- Corner piece between an arm's elbow joint and its forearm tube; the wires run inside.
- Datum: centre of the joint's coupling face, z pointing to the joint.
- Joint's flange: 116 mm outside, spigot 87.88 mm and 6 mm long, ten M4 screws on a 100 mm circle at 30° steps, none at 0° and 180°. They reach 8.2 mm in. A radial M3 plug sits at 0°, z = -3.
- Forearm tube: axis along +x at z = -53.35, end at x = 62; 75 mm outside, inside seat 70 mm and 20.5 mm deep; 3 mm pin hole on its +z side at x = 68.
- Load: 150 N m peak about z.
- People touch it, and it is wiped daily; IP54.
- 3,000 a year.

Two round ends of different size, at right angles and offset, would take a large block and long milling. A casting gives the bend directly, and 3,000 a year justify a metal die. A356 fills it well; a core forms the wire passage.

The outside sweeps from 116 to 75 mm without edges, good for wiping and for people's hands. Walls are 4 mm. Under the coupling face the metal is 11 mm deep to hold the M4 threads.

Machined afterwards are the face with its 88 mm pilot bore, the threads and plug hole, and a spigot of 69.92 mm that is bonded 20 mm deep into the tube. Its bore is 62 mm. At 150 N m the spigot bears about 12 MPa and the bond about 2 MPa of shear. A 2.98 mm hole takes the pin that clocks the tube.

The model, in build123d:

```python
"""Elbow."""

import math
from types import SimpleNamespace as Sizes
from build123d import *

WRIST_OFFSET = 109.15
LARGE = Sizes(
    name="Large", r=58, out=68, side=67.85, disc=3, gap=4.5, blend=30,  # outside of the housing and of its coupling
    rim=42, slope=19, top=68.5, tip=4, crown=600, edge=12, lid_wall=2.4, lip=4.8,  # lid seat and lid
    m=4, bolt_r=50, bolts=[a for a in range(30, 360, 30) if a != 180], bolt_l=12,  # coupling screws
    keyhole=9.5, twist=11, spigot=44, plug_l=20, grease_r=29, dish_r=23, dish=4, hub=8,  # output flange
    wall=3.5, port_t=11, seat=-26, web=-21, floor=-13, rib=9,  # inside of the housing
    gear_r=55, gear_bolt_r=51, gear_bolts=12, gear_grip=23, gear_bolt_l=30, brim=3,  # size 25 gear unit
    ring_r=42.5, ring_bolt_r=38.5, ring_bolt_l=14, ring_t=10.5, pitch_r=31.5, face_seal_r=34,  # its circular spline
    stator_r=42.5, stack=(-10, 3), coil=5.5, air_r=31.5, rotor_bore=15, sleeve=4,  # motor
    journal=12.5, bearing_r=18.5, bearing_w=7, race=1.9, bearing_z=-24, boss=4,  # 6805 bearings
    cam_bore=12, neck=11, groove=10.5, clip=1.2, bore=8.5, tube_r=7.5, seal_r=14, seal_w=4,  # shaft
    shield_r=53, shield_bolt_r=50, star_r=31.5, washer_r=17.5, code_r=25, head_angle=270,  # shield, brake and encoder
    cones=3, cone_d=34.6, cone_bore=22.4, cone_t=0.5, cone_free=0.7, cone_rise=0.25,  # disc springs: 340 N, so the brake slips at 1.6 N m
    post_r=49, posts=(45, 135, 225, 315),  # the lid's screws
    top_post=12, plug_x=38, plug_pitch=12, wire_x=50.5, wire=2, core=2, amps=16.5,  # under the lid; cores of 1 mm2
    rated=67, peak=150)  # N m; rated holds at 2000 rpm, and the gear bears 108 as the average of a duty
SMALL = Sizes(
    name="Small", r=37.5, out=49.5, side=45.15, disc=2.5, gap=3.5, blend=20,
    rim=27, slope=19, top=59, tip=2, crown=250, edge=9, lid_wall=2, lip=4.4,
    m=3, bolt_r=30.5, bolts=[22.5 + 45 * k for k in range(8)], bolt_l=8,
    keyhole=7.5, twist=15, spigot=26, plug_l=16, grease_r=16, dish_r=11, dish=3, hub=6,
    wall=3, port_t=8.5, seat=-20, web=-16.5, floor=-9, rib=7,
    gear_r=35, gear_bolt_r=32, gear_bolts=8, gear_grip=16, gear_bolt_l=22, brim=2.5,  # size 14 gear unit
    ring_r=25, ring_bolt_r=22, ring_bolt_l=10, ring_t=7, pitch_r=17.7, face_seal_r=19,
    stator_r=25, stack=(-9, 5), coil=4, air_r=17.5, rotor_bore=10, sleeve=3,
    journal=8.5, bearing_r=13, bearing_w=5, race=1.45, bearing_z=-18.5, boss=2.5,  # 6803 bearings
    cam_bore=8, neck=7, groove=6.7, clip=1, bore=5.5, tube_r=5, seal_r=10, seal_w=3,
    shield_r=33.5, shield_bolt_r=30.5, star_r=21, washer_r=12, code_r=15, head_angle=240,
    cones=1, cone_d=23.7, cone_bore=14.3, cone_t=0.4, cone_free=0.5, cone_rise=0.2,  # 75 N and 0.23 N m
    post_r=30, posts=(60, 180, 300),
    top_post=6, plug_x=23, plug_pitch=9, wire_x=31.5, wire=1.3, core=1.6, amps=4,  # cores of 0.75 mm2
    rated=7.8, peak=28)  # and 11 as the average
for j in (LARGE, SMALL):
    j.end = j.disc + j.gap - j.out  # the housing's lower edge
    j.ring_z = j.hub - j.out  # the circular spline's face
    j.nose = j.ring_z - j.seal_w + 0.5  # the motor shaft's lower end
    j.pin_r = j.star_r  # the brake pin's axis: its head meets the arms on their flanks
    j.solenoid_r = j.star_r + 2  # the plunger passes the arms' tips, and pushes on the pin's head
    j.cone_h = j.cones * j.cone_t + j.cone_rise  # the nested disc springs as fitted
    j.o_ring_r = j.gear_bolt_r - j.m / 2 - 2.5
PITCH = {2: 0.4, 2.5: 0.45, 3: 0.5, 4: 0.7, 5: 0.8, 6: 1, 8: 1.25, 12: 1.5}
CLEAR = {2: 2.4, 2.5: 2.9, 3: 3.4, 4: 4.5, 6: 6.6, 8: 8.5}
LEAD = 0.5
BOND = 0.04
DOWEL_UNDER = 0.02  # a pressed dowel's hole is reamed under size
SPIGOT_L = 6
PLUG_Z = 3
PLUG_FACE = 6.5
PLUG_SINK = 0.3
REGISTER_Z = 10
PRELOAD_T = 0.6
LARGE.bearing_floor, LARGE.bearing_roof, LARGE.preload = LARGE.bearing_z - PRELOAD_T, REGISTER_Z + LARGE.bearing_w, "0.3 thick, free height 2, four waves, 50 N"
SMALL.bearing_floor, SMALL.bearing_roof, SMALL.preload = SMALL.bearing_z, REGISTER_Z + SMALL.bearing_w + PRELOAD_T, "0.35 thick, free height 1.5, three waves, 57 N"
LARGE.steady = Sizes(name="F6702", journal=LARGE.tube_r, bearing_r=10.5, bearing_w=4, race=1, flange=0.8)  # the wire tube's bearing
SMALL.steady = Sizes(name="F6700", journal=SMALL.tube_r, bearing_r=7.5, bearing_w=4, race=0.8, flange=0.8)
LARGE.power = Sizes(name="Large power", poles=2, pitch=5, pin=2, body=(5.2, 10.2, 17), rating="15 A, 30 A peak", colour="white")
LARGE.motor = Sizes(name="Large motor", poles=3, pitch=3.5, pin=2, body=(5.2, 11.8, 17), rating="15 A, 30 A peak", colour="ivory")
SMALL.power = Sizes(name="Small power", poles=2, pitch=3.96, pin=1.4, body=(6, 8, 13), rating="10 A", colour="white")
SMALL.motor = Sizes(name="Small motor", poles=3, pitch=2.54, pin=0.8, body=(6, 8, 13), rating="4 A", colour="ivory")
FORE_SEAT = 35
LAP = 20
ELBOW_REACH, ELBOW_WAIST, ELBOW_WALL, ELBOW_BORE = 62, 51, 4, 31  # wall and bore
LOCK_PIN_D, LOCK_PIN_L, LOCK_PIN_Z = 3, 6, 6
LOCK_HOLE = LOCK_PIN_D - DOWEL_UNDER
ELBOW_DROP = LARGE.side + SMALL.out + SMALL.side - WRIST_OFFSET
UP, DOWN = (Align.CENTER, Align.CENTER, Align.MIN), (Align.CENTER, Align.CENTER, Align.MAX)


def polar(r, angle):
    return r * math.cos(math.radians(angle)), r * math.sin(math.radians(angle))


def circle_of(r, angles):
    return [polar(r, a) for a in angles]


def chamfered(points):
    """An outline in which each corner (r, z, c) is broken by c."""
    out = []
    for before, p, after in zip(points[-1:] + points[:-1], points, points[1:] + points[:1]):
        if len(p) == 2:
            out.append(p)
            continue
        for q in (before, after):
            share = p[2] / math.dist(p[:2], q[:2])
            out.append((p[0] + (q[0] - p[0]) * share, p[1] + (q[1] - p[1]) * share))
    return out


def outline(points, plane=Plane.XZ):
    with BuildSketch(plane) as sketch:
        with BuildLine():
            Polyline(chamfered(points), close=True)
        make_face()
    return sketch.sketch


def facing(at, way):
    """A place on a face that looks along way."""
    return Plane(at, z_dir=way).location


def disc(r, z0, z1, mode=Mode.ADD):
    with Locations((0, 0, z0)):
        Cylinder(r, z1 - z0, align=UP, mode=mode)


def drilled(d, depth):
    Cylinder(d / 2, depth, align=DOWN, mode=Mode.SUBTRACT)


def tap_drill(m, depth):
    """Diameter and depth of the core hole under a thread."""
    return m - PITCH[m], depth + 2 * PITCH[m]


def tapped(m, depth):
    drilled(m, depth)
    drilled(*tap_drill(m, depth))


def on_top(points, z):
    return Locations(*[(x, y, z) for x, y in points])


def turned(points):
    with BuildPart() as part:
        revolve(outline(points), Axis.Z)
    return part.part


def coupling_thread(j):
    return j.bolt_l - j.disc + 1


def socket(j, at=Location()):
    """The receiving half of a coupling: pilot bore, threads, and the grease plug's hole and spot face."""
    mouth = [(0, 0), (j.spigot + LEAD, 0), (j.spigot, -LEAD), (j.spigot, -SPIGOT_L - 0.5), (0, -SPIGOT_L - 0.5)]
    add(at * turned(mouth), mode=Mode.SUBTRACT)
    with Locations(at):
        with on_top(circle_of(j.bolt_r, j.bolts), 0):
            tapped(j.m, coupling_thread(j))
        with Locations(facing((j.r - PLUG_SINK, 0, -PLUG_Z), (1, 0, 0))):
            drilled(CLEAR[3], j.r - j.spigot + 1)
            disc(PLUG_FACE / 2, 0, 4, Mode.SUBTRACT)


def half_ellipse(centre, tip, r):
    """Poles of a half ellipse from y = r to -r; its centre and tip are (x, z)."""
    x, z = 2 * tip[0] - centre[0], 2 * tip[1] - centre[1]
    return [(centre[0], r, centre[1]), (x, r, z), (x, -r, z), (centre[0], -r, centre[1])]


def quarter_turn(rows):
    """The face that sweeps the first half ellipse into the third, round the corner that the second marks."""
    return Face.make_bezier_surface(rows, [[w * v for v in (1, 1 / 3, 1 / 3, 1)] for w in (1, math.sqrt(0.5), 1)])


def elbow_form(inset):
    """The bend: round sections that fan out from its inner corner, from the large coupling to the forearm."""
    big, small = LARGE.r - inset, SMALL.r - inset
    mouth = Face(Wire([Edge.make_three_point_arc((0, big, 0), (s * big, 0, 0), (0, -big, 0)) for s in (1, -1)]))
    tail = Face(Wire([Edge.make_three_point_arc(*[(ELBOW_REACH, y, z - ELBOW_DROP) for y, z in ((small, 0), (0, s * small), (-small, 0))]) for s in (1, -1)]))
    flanks = [quarter_turn([half_ellipse((0, 0), (s * big, 0), big), half_ellipse((0, -ELBOW_DROP), (s * big, s * small - ELBOW_DROP), ELBOW_WAIST - inset),
                            half_ellipse((ELBOW_REACH, -ELBOW_DROP), (ELBOW_REACH, s * small - ELBOW_DROP), small)]) for s in (1, -1)]
    return Solid(Shell([mouth, *flanks, tail]))


ELBOW_END = facing((ELBOW_REACH, 0, -ELBOW_DROP), (1, 0, 0))
ELBOW_PIN = (ELBOW_REACH + LOCK_PIN_Z, 0, FORE_SEAT - ELBOW_DROP)


def elbow_room():
    with BuildPart() as room:
        add(elbow_form(ELBOW_WALL))
        with Locations((ELBOW_REACH - 6, 0, -LARGE.port_t)):
            Box(200, 200, 200, align=(Align.MAX, Align.CENTER, Align.MAX), mode=Mode.INTERSECT)
        disc(LARGE.spigot - 1.5, -LARGE.port_t, 15)
        with Locations(ELBOW_END):
            disc(ELBOW_BORE, -6, LAP + 15)
    return room.part


with BuildPart() as part:
    add(elbow_form(0))
    add(ELBOW_END * turned([(0, 0), (FORE_SEAT - BOND, 0), (FORE_SEAT - BOND, LAP, LEAD), (0, LAP)]))
    add(elbow_room(), mode=Mode.SUBTRACT)
    socket(LARGE)
    with Locations(ELBOW_PIN):
        drilled(LOCK_HOLE, LOCK_PIN_L)

result = part.part
```
